- Holds the long edge of a wall panel in a frame slot, without rattle, on a robot that rolls over sills.
- The panel is 2 mm sheet, about 2.14 mm with its coating. Its edge reaches 4.5 mm into the slot.
- The slot is 6.2 mm wide at the mouth, behind which it widens, and 6 mm deep. It runs 760 mm between two posts.
- The strip goes onto the panel first. Panel and strip must then slide along or into the slot by hand.
- The panel must come out again for service.
- Indoors, 5 to 40 °C; 160 a year.

A 2 mm panel in a 6.2 mm slot needs something soft that fills 2 mm on each side. Glue would do it, but the panel has to come out again. I use a U-shaped TPE strip, cut to 760 mm.

The groove is 5 mm deep, so the panel's edge has 0.5 mm to spare. It narrows from 2 mm at the bottom to 1.7 mm at the mouth, which makes it grip the sheet while the two are handled together.

Outside, the strip is 5.7 mm wide at the mouth. A coated panel spreads that by 0.44 mm to 6.14, still inside the 6.2 mm slot, so the assembly slides. Deeper in, where the slot is wider, the strip grows to 6.1 mm. Small slopes at its back lead it in.

CAD program (FreeCAD, mm):

```python
"""Long strip."""

import FreeCAD as App
import Part
from FreeCAD import Vector

LENGTH = 800
PROFILE = 20
SLOT_DEPTH = 6
LONG_RAIL = LENGTH - 2 * PROFILE
PANEL = 2
STRIP_GROOVE, STRIP_BITE, STRIP_MOUTH, STRIP_BACK = 5, 0.15, 5.7, 6.1  # spread by a coated panel, a strip still slides in the slot
STRIP_SIDE = [(PANEL / 2, STRIP_GROOVE), (PANEL / 2 - STRIP_BITE, 0), (STRIP_MOUTH / 2, 0), (STRIP_BACK / 2, SLOT_DEPTH - 0.4), (STRIP_BACK / 2 - 0.4, SLOT_DEPTH)]
STRIP_OUTLINE = STRIP_SIDE + [(-x, y) for x, y in STRIP_SIDE[::-1]]
length = LONG_RAIL
outline = STRIP_OUTLINE

points = [Vector(x, y, 0) for x, y in outline]
profile = Part.Face(Part.makePolygon(points + points[:1]))

result = profile.extrude(Vector(0, 0, length))
Part.show(result)
```
